This is the upper half of a toy remote: it carries the control board and stops both sticks. Positions are x, y from the middle and z from the table. The 82 x 47 mm board hangs with its top at z 21.5 on 2 mm screws at (±36, -13) and (±8, 19.5). Sticks pivot at (±28.5, 9.8, 27.8) under domes of 12 mm radius; their 5.4 mm necks must stop at 30 degrees, where a thumb puts 44 N on the stop. Buttons of 6.7 mm, with 8.6 mm flanges up to z 27.9, stand at x ±12.7 and ±23.7, y -17.3. A 3 mm lamp is at (0, 6). At (0, -7.8) a slider's 4 x 3.5 mm foot travels 2 mm. The lower half meets it at z 17, its tubes for 2 mm screws at z 19.5, at (±48, -23) and (±29, 29.5). It needs a flat 15 x 10 mm logo field. Yearly need: 200,000.

All controls come through one face, so the shell is a single ABS moulding, 1.6 mm thick on top and 2 mm at the sides, and everything opens up or down.

Each stick gets a raised well. Its opening is a rounded square of 18.9 mm whose rim lies about 9.5 mm from the axis and 11 mm above the pivot. There the neck meets it at 30 degrees.

The panel is flat at z 30. Button holes are 7.2 mm, so a button has about 0.25 mm a side and its flange can't pass. The slider runs in a shallow recess, and the slot in its floor is 2.6 mm longer than the foot, just over the travel. A raised bead, 0.4 mm high, frames the logo field between the wells.

Bosses 4.2 mm across hang from the ceiling, four down to the board and four to the lower half's screw tubes at z 19.5. The rim is rebated to 0.95 mm for the other half's lip.

CAD program (build123d, mm):

```python
"""Top shell."""

import math
from bisect import bisect
from functools import cache
from itertools import accumulate
from build123d import *

DRAFT = 1
CASE_SEAM = 17
PANEL_Z = 30
SIDE_WALL = 2
CASE_WALL = 1.6
LIP_T = 0.95
LIP_H = 1.6
SEAM_GAP = 0.2
CASE_LINE = [(0, -35), (20, -36), (37, -37.3), (47, -37.4), (54, -34.6), (58.6, -28.8), (60.3, -19), (59.3, -5), (56, 9), (51, 22), (44.5, 31.6), (35, 36.6), (18, 38.2), (0, 38.5)]
SHOULDER_LINE = [(0, -32.6, 28), (20, -33.5, 27.6), (36.5, -35.6, 26), (46.6, -36.5, 24.8), (53.5, -34, 24.4), (58, -28.5, 24.4), (59.7, -19, 24.6), (58.6, -5.1, 25), (55.2, 8.8, 25.4), (50.2, 21.6, 25.8), (43.8, 30.9, 26.4),
                 (34.7, 35.6, 27), (18, 37, 27.5), (0, 37.2, 27.7)]
PANEL_LINE = [(0, -27.6), (19, -27.6), (34, -27.5), (43, -26.7), (48.6, -23.8), (51.6, -19), (52.7, -12.5), (52.3, -3), (50.2, 8), (46.6, 19), (41, 27.3), (32, 31.3), (17, 32.3), (0, 32.6)]
GROOVE_IN, GROOVE_W, GROOVE_DEEP = 0.5, 0.7, 0.4
LABEL_NEAR, LABEL_WAIST, LABEL_FAR, LABEL_BOW, LABEL_CORNER = (6.8, 11.1), (9.3, 17.4), (14.5, 24.8), (11.9, 27.6), 0.9
BEAD_W, BEAD_H = 0.9, 0.4  # a raised bead frames the label field
STICK_X = 28.5
STICK_Y = 9.8
WELL_R, WELL_STEP, WELL_ROUND, WELL_OPENING, WELL_CORNER = 17, (15.3, 33.2), 1.2, 18.9, 5.5
WELL_CONE = [(12.6, 36.3), (8.6, 39.6)]
REMOTE_TOP = 21.5
BUTTON_XS, BUTTON_Y = (-23.7, -12.7, 12.7, 23.7), -17.3
BUTTON_HOLE = 7.2
SLIDER_Y = -7.8
RECESS_L, RECESS_W, RECESS_Z = 16, 8.2, 29.2
LEVER = (2, 1.5, 4)
SWITCH_TRAVEL = 2
FORK_WALL, FORK_PLAY = 1, 0.3  # the slot's ends stop the slider just past the switch's own travel
LED_Y = 6
LED_D = 3
SCREW_PILOT = 1.6
CASE_BOSS_D = 4.2
CASE_SCREWS = [(-48, -23), (48, -23), (-29, 29.5), (29, 29.5)]
CASE_JOINT = 19.5
BOARD_SCREWS = [(-36, -13), (36, -13), (-8, 19.5), (8, 19.5)]


def lean(height, angle=DRAFT):
    return abs(height) * math.tan(math.radians(angle))


def blend(a, b, share):
    return tuple(blend(u, v, share) if isinstance(u, (tuple, list)) else u + (v - u) * share for u, v in zip(a, b))


def eased(rows, count=18, first=1):
    """Rows with their corners rounded, at even steps: a loft through uneven sections bulges. first: how much more a row's first number counts."""
    def numbers(row):
        flat = [n for item in row for n in (item if isinstance(item, tuple) else (item,))]
        return [first * flat[0], *flat[1:]]

    for _ in range(4):
        rows = [rows[0], *[blend(a, b, share) for a, b in zip(rows, rows[1:]) for share in (0.25, 0.75)][1:-1], rows[-1]]
    run = [0, *accumulate(math.dist(numbers(a), numbers(b)) for a, b in zip(rows, rows[1:]))]
    steps = [(bisect(run, s := run[-1] * k / (count - 1)) - 1, s) for k in range(1, count - 1)]
    return [rows[0], *[blend(rows[i], rows[i + 1], (s - run[i]) / (run[i + 1] - run[i])) for i, s in steps], rows[-1]]


def turned(*profile):
    """A ring or disc about z from its (radius, z) corners."""
    return Solid.revolve(Face(Wire.make_polygon([(r, 0, z) for r, z in profile])), 360, Axis.Z)


def round_off(profile, corners, radius):
    """Rounds those corners of the sketch in hand."""
    fillet([v for v in profile.vertices() if any(math.dist((v.X, v.Y), corner) < 0.001 for corner in corners)], radius)


def peg(d, root, tip, draft=DRAFT):
    """A round boss or core pin along z, d across at its tip and wider at its root."""
    return turned((0, root), (d / 2 + lean(tip - root, draft), root), (d / 2, tip), (0, tip))


def pad(length, width, root, tip, corner=0.0, draft=DRAFT):
    """A rectangular boss or pocket along z, of that size at its tip and wider at its root."""
    rims = []
    for z, more in ((root, lean(tip - root, draft)), (tip, 0)):
        rim = Wire.make_rect(length + 2 * more, width + 2 * more)
        rims.append(Pos(0, 0, z) * (rim.fillet_2d(corner + more, rim.vertices()) if corner else rim))
    return Solid.make_loft(rims, ruled=True)


def level(line, z, inset=0.0):
    """Half an outline moved inward by inset, at height z; points with a height of their own are raised by z."""
    around = [(-line[1][0], line[1][1]), *line, (-line[-2][0], line[-2][1])]
    points = []
    for before, p, after in zip(around, around[1:], around[2:]):
        way = (Vector(p[0] - before[0], p[1] - before[1]).normalized() + Vector(after[0] - p[0], after[1] - p[1]).normalized()).normalized()
        points.append((p[0] - inset * way.Y, p[1] + inset * way.X, z + (p[2] if len(p) > 2 else 0)))
    return points


def ring(half):
    """The closed, symmetric outline through half of its points."""
    run = [0, *accumulate(math.dist(a, b) for a, b in zip(CASE_LINE, CASE_LINE[1:]))]
    right = Edge.make_spline(half, tangents=[(1, 0, 0), (-1, 0, 0)], parameters=run, scale=False)
    left = Edge.make_spline([(-x, y, z) for x, y, z in half[::-1]], tangents=[(-1, 0, 0), (1, 0, 0)], parameters=[run[-1] - s for s in run[::-1]], scale=False)
    return Wire([right, left])


def slab(line, inset, z0, z1):
    return Solid.extrude(Face(ring(level(line, z0, inset))), (0, 0, z1 - z0))


def top_body(depth):
    """The top shell's outside (depth 0), the room in it (1), or a skin between them."""
    rim = level(CASE_LINE, CASE_SEAM + SEAM_GAP - depth, SIDE_WALL * depth)
    waist = level(CASE_LINE, 21.5, 0.25 + SIDE_WALL * depth)
    shoulder = level(SHOULDER_LINE, -1.1 * depth, 1.5 * depth)
    panel = level(PANEL_LINE, PANEL_Z - CASE_WALL * depth, 0.2 * depth)
    brow = [(x, y, z + 0.25 * (p[2] - z)) for (x, y, z), p in zip(blend(shoulder, panel, 0.35), panel)]
    return Solid.make_loft([ring(half) for half in eased([rim, waist, shoulder, brow, panel])])


def well_body(depth):
    """A raised stick well, or the room in it: a round-edged plinth, a ledge, and a dome."""
    t, (r, z), (middle, top) = CASE_WALL * depth, WELL_STEP, WELL_CONE
    foot, brim = PANEL_Z - 1 - t, (WELL_R - 0.2 - t, z - 0.8 * t)
    with BuildPart() as well:
        with BuildSketch(Plane.XZ) as profile:
            with BuildLine():
                Polyline((top[0] - 0.6 * t, top[1] - 0.8 * t), (0, top[1] - 0.8 * t), (0, foot), (WELL_R + 0.1 - t, foot), brim, (r - 0.7 * t, z - 0.8 * t))
                ThreePointArc((r - 0.7 * t, z - 0.8 * t), (middle[0] - 0.7 * t, middle[1] - 0.7 * t), (top[0] - 0.6 * t, top[1] - 0.8 * t))
            make_face()
            round_off(profile, [brim], WELL_ROUND - 0.4 * t)
        revolve(axis=Axis.Z)
    return well.part


def label_bead():
    (x0, y0), (x1, y1), (x2, y2), (near, far) = LABEL_NEAR, LABEL_WAIST, LABEL_FAR, LABEL_BOW
    with BuildSketch() as field:
        with BuildLine():
            ThreePointArc((-x0, y0), (0, near), (x0, y0))
            ThreePointArc((x0, y0), (x1, y1), (x2, y2))
            ThreePointArc((x2, y2), (0, far), (-x2, y2))
            ThreePointArc((-x2, y2), (-x1, y1), (-x0, y0))
        make_face()
        fillet(field.vertices(), LABEL_CORNER)
    line = Pos(0, 0, PANEL_Z + BEAD_H - BEAD_W / 2) * field.wire()
    with BuildPart() as bead:
        with BuildSketch(Plane(line @ 0, x_dir=(0, 0, -1), z_dir=line % 0)):
            Circle(BEAD_W / 2)
        sweep(path=line)
    return bead.part


def slider_slot():
    return Pos(0, SLIDER_Y, 0) * pad(LEVER[0] + SWITCH_TRAVEL + 2 * (FORK_WALL + FORK_PLAY), LEVER[1] + 2 * (FORK_WALL + FORK_PLAY), RECESS_Z + 1, RECESS_Z - 2.5)


@cache
def make_top_shell():
    ceiling, sticks = PANEL_Z - CASE_WALL, [(-STICK_X, STICK_Y), (STICK_X, STICK_Y)]
    with BuildPart() as shell:
        add(top_body(0))
        add(slab(PANEL_LINE, GROOVE_IN, PANEL_Z - GROOVE_DEEP, PANEL_Z + 1) - slab(PANEL_LINE, GROOVE_IN + GROOVE_W, PANEL_Z - 1, PANEL_Z + 2), mode=Mode.SUBTRACT)
        with Locations(*sticks):
            add(well_body(0))
        add(top_body(1), mode=Mode.SUBTRACT)
        add(slab(CASE_LINE, LIP_T, CASE_SEAM - 1, CASE_SEAM + LIP_H), mode=Mode.SUBTRACT)  # rebate for the lip
        with Locations(*sticks):
            add(well_body(1), mode=Mode.SUBTRACT)
            add(pad(WELL_OPENING, WELL_OPENING, WELL_CONE[1][1] + 1, WELL_STEP[1] + 1, WELL_CORNER), mode=Mode.SUBTRACT)
        add(label_bead())
        with Locations((0, SLIDER_Y)):
            add(pad(RECESS_L + 2.4, RECESS_W + 2.4, ceiling + 0.5, RECESS_Z - CASE_WALL + 0.2, 1, 10))
            add(pad(RECESS_L, RECESS_W, PANEL_Z + 1, RECESS_Z, 0.5, 3), mode=Mode.SUBTRACT)
        add(slider_slot(), mode=Mode.SUBTRACT)
        with Locations(*[(x, BUTTON_Y) for x in BUTTON_XS]):
            add(turned((0, ceiling - 1), (BUTTON_HOLE / 2 + 0.3, ceiling - 1), (BUTTON_HOLE / 2 + 0.3, ceiling), (BUTTON_HOLE / 2, ceiling + 0.4), (BUTTON_HOLE / 2, PANEL_Z - 0.3), (BUTTON_HOLE / 2 + 0.6, PANEL_Z + 0.2), (0, PANEL_Z + 0.2)), mode=Mode.SUBTRACT)
        add(Pos(0, LED_Y, 0) * peg(LED_D + 0.2, ceiling - 1, PANEL_Z + 1), mode=Mode.SUBTRACT)
        for places, foot, root in ((CASE_SCREWS, CASE_JOINT, ceiling + 0.3), (BOARD_SCREWS, REMOTE_TOP, ceiling + 0.3)):  # screw bosses
            with Locations(*places):
                add(peg(CASE_BOSS_D, root, foot, 0.6))
                add(peg(SCREW_PILOT - 0.1, foot - 0.1, ceiling - 0.4, 0.55), mode=Mode.SUBTRACT)
    return shell.part


result = make_top_shell()
```
